A drone's removable battery needs a case for a cell block 66 wide, 166 long and 60 high (1.17 kg), dropped in and lifted out by hand outdoors. Taking zero at the connector's axis and at the floor the pack stands on, with y rearward, bay guides stand at x ±36.2, y 11.4 and y 183.6; the connector lies ahead of the cells in a well 62 wide whose front wall is at y -12.9, and nothing there may come below z 38. The connector's socket has a nose of 19.4 x 7.4 mm that must float 1 mm each way, and a frame of 27.4 x 15.4 x 5; a lid 1.2 thick closes the case at z 62.8, and 150 are needed a year.

The cells fill nearly all the room between the guides, so the walls must be thin: 1.2 mm of sintered PA12, painted. Outside, the body is 71.2 x 171 mm, which leaves 0.6 mm of play to each guide. Inside, it is 68.8 x 168.6 mm.

A nose 48 mm wide reaches forward over the connector, with its underside at z 39. Its floor has an opening of 21.4 x 9.4 mm, the socket's nose plus 1 mm each way, so the guides locate the pack and not the contacts. A low wall round the opening holds the socket's frame for gluing.

The front bottom edge has a 2.8 mm chamfer to lead the pack in. The inside is sloped to match, which keeps the wall at 1.2 mm and still clears the cells' corner.

CAD program (CadQuery, mm):

```python
"""Battery case, drawn in its place in the drone: the connector's axis is at x 0, y 15, and the floor the pack stands on is at z 86."""

import cadquery as cq

FLOOR_Z = 86
BATTERY_PLUG_Y = 15
PACK_HALF = 35.6
PACK_Y = (27, 198)
PACK_TOP_Z = 150
PACK_WALL = 1.2
PACK_NOSE_HALF, PACK_NOSE_Y, PACK_NOSE_Z, PACK_CHAMFER = 24, 5, 125, 2.8
PLUG_SIZE = (22, 10, 16)
PLUG_WALL = 1.2
PLUG_FLOAT = 1
SOCKET_FRAME = (27.4, 15.4, 5)

SOCKET_NOSE = [size - 2 * PLUG_WALL - 0.2 for size in PLUG_SIZE[:2]]

length, middle, top = PACK_Y[1] - PACK_Y[0], (0, sum(PACK_Y) / 2), PACK_TOP_Z - PACK_WALL
frame = [size + 0.3 for size in SOCKET_FRAME[:2]]


def prism(width, depth, at, start, end):
    """A block centred on (x, y), between two heights."""
    return cq.Workplane("XY", origin=(*at, start)).rect(width, depth).extrude(end - start)


def nose(wall=0):
    """The nose over the connector, moved inward by a wall; it reaches back to the inside of the pack's room."""
    front, back = PACK_NOSE_Y + wall, PACK_Y[0] + PACK_WALL
    return (
        prism(2 * (PACK_NOSE_HALF - wall), back - front, (0, (front + back) / 2), PACK_NOSE_Z + wall, top)
        .edges("|Z and <Y")
        .fillet(3 - wall)
    )


def lead_edge(size):
    return (
        cq.Workplane("YZ")
        .polyline([(PACK_Y[0], FLOOR_Z), (PACK_Y[0] + size, FLOOR_Z), (PACK_Y[0], FLOOR_Z + size)])
        .close()
        .extrude(PACK_HALF, both=True)
    )


room = (
    prism(2 * (PACK_HALF - PACK_WALL), length - 2 * PACK_WALL, middle, FLOOR_Z + PACK_WALL, top)
    .edges("|Z")
    .fillet(1.3)
    .cut(lead_edge(PACK_CHAMFER + 1.4 * PACK_WALL))
)

plug_at = (0, BATTERY_PLUG_Y)
frame_top = PACK_NOSE_Z + SOCKET_FRAME[2]

result = (
    prism(2 * PACK_HALF, length, middle, FLOOR_Z, top)
    .edges("|Z")
    .fillet(2.5)
    .union(nose())
    .cut(room)
    .cut(lead_edge(PACK_CHAMFER))
    .cut(nose(PACK_WALL))
    .union(prism(frame[0] + 2 * PACK_WALL, frame[1] + 2 * PACK_WALL, plug_at, PACK_NOSE_Z, frame_top))
    .cut(prism(*frame, plug_at, PACK_NOSE_Z + PACK_WALL, frame_top))
    .cut(prism(*[size + 2 * PLUG_FLOAT for size in SOCKET_NOSE], plug_at, PACK_NOSE_Z, PACK_NOSE_Z + PACK_WALL))
)
```
